A lid is needed for the hollow folding arm of a small quadcopter. It keeps two motor leads of 0.9 mm inside.
- Datum: hinge axis, x along the arm, z = 0 on the arm's upper rim, in mm.
- The arm is an open channel 10 wide with 1.3 walls. It ends round the hinge in a 6 radius, and butts against the motor pod at x = 17.5.
- A fixed tube of 5.6 diameter comes down on the hinge axis. The arm and its lid turn 120 degrees round it.
- A fixed ceiling lies 1.2 above the rim.
- One 1.4 x 5 tapping screw comes up through the arm's floor at x = 11. The floor's inner face there is at z = -6.4.
- The lid carries no flight load.
- 400,000 a year.

The ceiling leaves 1.2 mm, so the lid is a flat 1.0 mm plate and turns with 0.2 mm to spare. A 6 mm hole clears the fixed tube by 0.2 mm all round. The far end stops 0.3 mm short of the pod.

The single screw comes from below, so the lid has a boss 6.4 mm long that reaches down to the arm's floor. The screw pulls boss and floor together and does not bow the plate. Its 1.1 mm pilot hole ends inside the boss, and the top stays closed.

One screw would let the lid twist. Two low ribs, 0.1 mm inside the channel's walls, keep it straight. The upper edge has a 0.3 mm chamfer. Moulded ABS suits the quantity, and everything opens in one direction from the flat underside.

The model, in build123d:

```python
"""Arm cover, about the hinge axis with x along the arm. The arm's upper rim, the brief's z = 0, is drawn at z = 32.1."""

import math
from build123d import *

WALL = 1.0
RIB_DRAFT = math.tan(math.radians(0.7))
HEAD_ROOM = 3.6
SMALL_PILOT = 1.1
SMALL_BOSS = 3.0
ARM = 35
ARM_HALF = 5
EYE_R = 6
ARM_TOP = 32.1
ARM_WALL = 1.3
COVER_SCREW_X, COVER_SCREW_Z = 11, 24.7
POD_BACK = 17.5


def rect(x0, x1, y0, y1, r=0):
    return [(x0, y0, r), (x1, y0, r), (x1, y1, r), (x0, y1, r)]


def outline(corners, z, inset=0.0, slope=0.0):
    """The closed line through rounded corners, moved in by inset, at height z + slope * y."""
    if sum(a[0] * b[1] - b[0] * a[1] for a, b in zip(corners, [*corners[1:], corners[0]])) < 0:
        corners = corners[::-1]
    points = [Vector(c[0], c[1]) for c in corners]
    ways = [(q - p).normalized() for p, q in zip(points, [*points[1:], points[0]])]
    bends = []
    for k, (point, corner) in enumerate(zip(points, corners)):
        a, b = ways[k - 1], ways[k]
        turn = math.atan2(a.cross(b).Z, a.dot(b))
        point += Vector(-a.Y - b.Y, a.X + b.X) * (inset / (1 + a.dot(b)))
        r = max(corner[2] - inset * math.copysign(1, turn), 0.2) if corner[2] else 0
        run, rise = r * math.tan(abs(turn) / 2), r / math.cos(turn / 2) - r
        bend = [point - a * run, point + (b - a).normalized() * rise, point + b * run] if r else [point]
        bends.append([Vector(p.X, p.Y, z + slope * p.Y) for p in bend])
    edges = []
    for bend, after in zip(bends, [*bends[1:], bends[0]]):
        edges += [Edge.make_three_point_arc(*bend)] if len(bend) == 3 else []
        edges.append(Edge.make_line(bend[-1], after[0]))
    return Wire(edges)


class Tiers(BasePartObject):
    """A straight loft through one outline at several (height, inset)."""

    def __init__(self, corners, *levels, mode=Mode.ADD):
        super().__init__(Solid.make_loft([outline(corners, *level) for level in levels], ruled=True), mode=mode)


class Pad(Tiers):
    """A rib, wall or pocket: its outline at the tip, wider at the root by the draft."""

    def __init__(self, corners, root, tip, draft=RIB_DRAFT, mode=Mode.ADD):
        super().__init__(corners, (root, -draft * abs(tip - root)), (tip, 0), mode=mode)


class Pin(BasePartObject):
    """A boss, peg or cored hole along z: d at the tip, wider at the root by the draft."""

    def __init__(self, d, root, tip, draft=RIB_DRAFT, mode=Mode.ADD):
        high, plane = abs(tip - root), Plane((0, 0, root), z_dir=(0, 0, tip - root))
        pin = Solid.make_cone(d / 2 + draft * high, d / 2, high, plane) if draft else Solid.make_cylinder(d / 2, high, plane)
        super().__init__(pin, mode=mode)


end = ARM - POD_BACK - 0.3
with BuildPart() as part:
    with BuildSketch(Plane.XY.offset(ARM_TOP)):
        Circle(EYE_R)
        Rectangle(end, 2 * ARM_HALF, align=(Align.MIN, Align.CENTER))
        Circle(HEAD_ROOM / 2 + WALL + 0.2, mode=Mode.SUBTRACT)
    extrude(amount=WALL)
    chamfer(part.faces().sort_by(Axis.Z)[-1].outer_wire().edges(), 0.3)
    for side in (1, -1):
        Pad(rect(EYE_R + 1.5, end - 1, side * (ARM_HALF - ARM_WALL - 0.1), side * (ARM_HALF - ARM_WALL - WALL - 0.1)), ARM_TOP, ARM_TOP - 1, 0)
    with Locations((COVER_SCREW_X, 0)):
        Pin(SMALL_BOSS, ARM_TOP, COVER_SCREW_Z + WALL)
        Pin(SMALL_PILOT, COVER_SCREW_Z, ARM_TOP - 0.5, 0, mode=Mode.SUBTRACT)

result = part.part
```
